- Joins the ankle coupling of a prosthetic leg to a leaf spring that rises behind the leg's axis.
- Datum: the top face, with x = 0 on the leg's axis and x forward.
- On top: a steel coupling with a base 40 mm across, a spigot 19.9 mm across and 9 long, tapped M10, and a 4 mm dowel at x = -14 that stands 4 mm into the coupling and is 10 long. An M10 × 16 cap screw comes from below.
- Behind: a glass leaf, 11 mm thick and 43 mm wide at the top. Its front face passes through x = -39 at datum height, leans so that it runs 9 degrees forward going down, and stays straight for 47 mm.
- The leaf has two 8.2 mm holes, 22 apart, 14 mm down. M8 bolts reach 16.5 mm beyond its face.
- Load: 1,200 N upward, 140 mm ahead of the axis; rarely 500 N m.
- Sweat and road salt. Yearly need: 300.

The leaf's moment at its root is about 1,200 × 0.177 = 212 N m. It is carried by the bolts at the top and by pressure at the seat's lower edge, so the rear face should reach far down. I make the block 48 mm high: the flat seat ends 46 mm down, 32 below the bolts, and each bolt takes 212,000 / 32 / 2 = 3.3 kN.

Aluminium 7075-T6 is light and holds threads well at two diameters of engagement. It is milled from a block and anodised against salt.

- The seat's lower edge is rounded at 3 mm, because a sharp one would cut the laminate where it is pressed hardest.
- The nose is 40 mm wide, like the coupling's base. A 20 mm bore centres the spigot, and a 4 mm hole holds the dowel.
- The screw's head sits 15 mm below the top, which gives 10 mm of thread in the spigot.
- The underside sweeps up in an arc toward the nose, and a 16 mm hollow takes out more metal.

The model, in FreeCAD:

```python
"""Offset adapter."""

import math
import FreeCAD as App
import Part
from FreeCAD import Vector

EDGE = 0.5
SPIGOT_D = 20
SPIGOT_LENGTH = 9
STUD_CLEAR = 11
DOWEL_D, DOWEL_LENGTH, DOWEL_X, DOWEL_IN_DOME = 4, 10, -14, 4
ADAPTER_W, ADAPTER_NOSE_X, ADAPTER_BACK, ADAPTER_H = 40, 1, -39, 48
ADAPTER_LEAN = 9
ADAPTER_NOSE_H, ADAPTER_WAIST, ADAPTER_HEEL_X, ADAPTER_HEEL_R = 14.5, (-3, -25.5), -21, 3
ADAPTER_EDGE_R, ADAPTER_BACK_R = 1.5, 3
STUD_SEAT, STUD_SEAT_D = 15, 18
HOLLOW_X, HOLLOW_D, HOLLOW_TOP = -19, 16, 21
BOLT_D = 8
BOLT_DOWN = 14
BOLT_SPACING = 22  # the bolts' friction holds 44 N m of side roll, against 20 in use
BOLT_CORE, BOLT_THREAD, BOLT_DRILLED = 6.8, 19, 22
DOWN = Vector(0, 0, -1)
SEAT = App.Placement(Vector(ADAPTER_BACK, 0, 0), App.Rotation(Vector(0, 1, 0), -90 - ADAPTER_LEAN))  # the adapter's rear face; its x points up, its z backward
BOLT_PLACES = [Vector(-BOLT_DOWN, side * BOLT_SPACING / 2, 0) for side in (-1, 1)]


def drill_point(d):
    return d / 2 / math.tan(math.radians(59))


def blind_hole(d, depth, thread_d=0, thread=0):
    """A drilled hole along -z with its point, tapped to the given depth."""
    mouth = [(thread_d / 2, 0), (thread_d / 2, -thread), (d / 2, -thread)] if thread else [(d / 2, 0)]
    points = [(0, 0), (0, -depth - drill_point(d)), (d / 2, -depth), *mouth[::-1], (0, 0)]
    profile = Part.Face(Part.makePolygon([Vector(x, 0, z) for x, z in points]))
    return profile.revolve(Vector(0, 0, 0), Vector(0, 0, 1), 360)


def adapter_side():
    """The adapter's outline from the side, as a solid across the full width."""
    nose = ADAPTER_NOSE_X + ADAPTER_W / 2
    corner = ADAPTER_BACK + ADAPTER_H * math.tan(math.radians(ADAPTER_LEAN))
    points = [
        Vector(x, -ADAPTER_W, z)
        for x, z in [
            (nose + 1, -ADAPTER_NOSE_H),
            (nose + 1, 0),
            (ADAPTER_BACK, 0),
            (corner, -ADAPTER_H),
            (ADAPTER_HEEL_X, -ADAPTER_H),
        ]
    ]
    waist = Vector(ADAPTER_WAIST[0], -ADAPTER_W, ADAPTER_WAIST[1])
    arc = Part.Arc(points[-1], waist, points[0]).toShape()
    outline = Part.Wire(Part.makePolygon(points).Edges + [arc])
    side = Part.Face(outline).extrude(Vector(0, 2 * ADAPTER_W, 0))
    heel = [
        e for e in side.Edges
        if abs(e.CenterOfMass.z + ADAPTER_H) < 1e-4 and abs(e.CenterOfMass.y) < 1e-4
    ]
    return side.makeFillet(ADAPTER_HEEL_R, heel)


def hanging_cylinder(d, length, x=0, top=0):
    """A cylinder reaching down from the given height."""
    return Part.makeCylinder(d / 2, length, Vector(x, 0, top), DOWN)


half = ADAPTER_W / 2
back = ADAPTER_NOSE_X - 2 * ADAPTER_W
right = Vector(ADAPTER_NOSE_X, -half, 0)
left = Vector(ADAPTER_NOSE_X, half, 0)
nose_arc = Part.Arc(right, Vector(ADAPTER_NOSE_X + half, 0, 0), left).toShape()
straights = Part.makePolygon([left, Vector(back, half, 0), Vector(back, -half, 0), right])
adapter = Part.Face(Part.Wire([nose_arc] + straights.Edges)).extrude(Vector(0, 0, -ADAPTER_H - 1))
adapter = adapter.makeFillet(ADAPTER_EDGE_R, [e for e in adapter.Edges if abs(e.CenterOfMass.z) < 1e-4])
adapter = adapter.common(adapter_side())

# rounded edges beside the seat
block = Part.makeBox(4 * ADAPTER_H, ADAPTER_W, 2 * ADAPTER_W, Vector(-2 * ADAPTER_H, -half, -2 * ADAPTER_W))
block = block.makeFillet(ADAPTER_BACK_R, [
    e for e in block.Edges
    if abs(e.CenterOfMass.z) < 1e-4 and abs(e.CenterOfMass.x) < 1e-4
])
adapter = adapter.common(block.transformed(SEAT.toMatrix()))

cutters = [
    hanging_cylinder(SPIGOT_D, SPIGOT_LENGTH + EDGE),
    Part.makeCone(SPIGOT_D / 2, SPIGOT_D / 2 + EDGE, EDGE, Vector(0, 0, -EDGE)),
    hanging_cylinder(STUD_CLEAR, ADAPTER_H),
    hanging_cylinder(STUD_SEAT_D, ADAPTER_H, top=-STUD_SEAT),
    hanging_cylinder(HOLLOW_D, ADAPTER_H, HOLLOW_X, -HOLLOW_TOP),
    blind_hole(DOWEL_D, DOWEL_LENGTH - DOWEL_IN_DOME + EDGE).translated(Vector(DOWEL_X, 0, 0)),
]
bolt_hole = blind_hole(BOLT_CORE, BOLT_DRILLED, BOLT_D, BOLT_THREAD)
for place in BOLT_PLACES:
    cutters.append(bolt_hole.translated(place).transformed(SEAT.toMatrix()))
for cutter in cutters:
    adapter = adapter.cut(cutter)

result = adapter.removeSplitter()
Part.show(result)
```
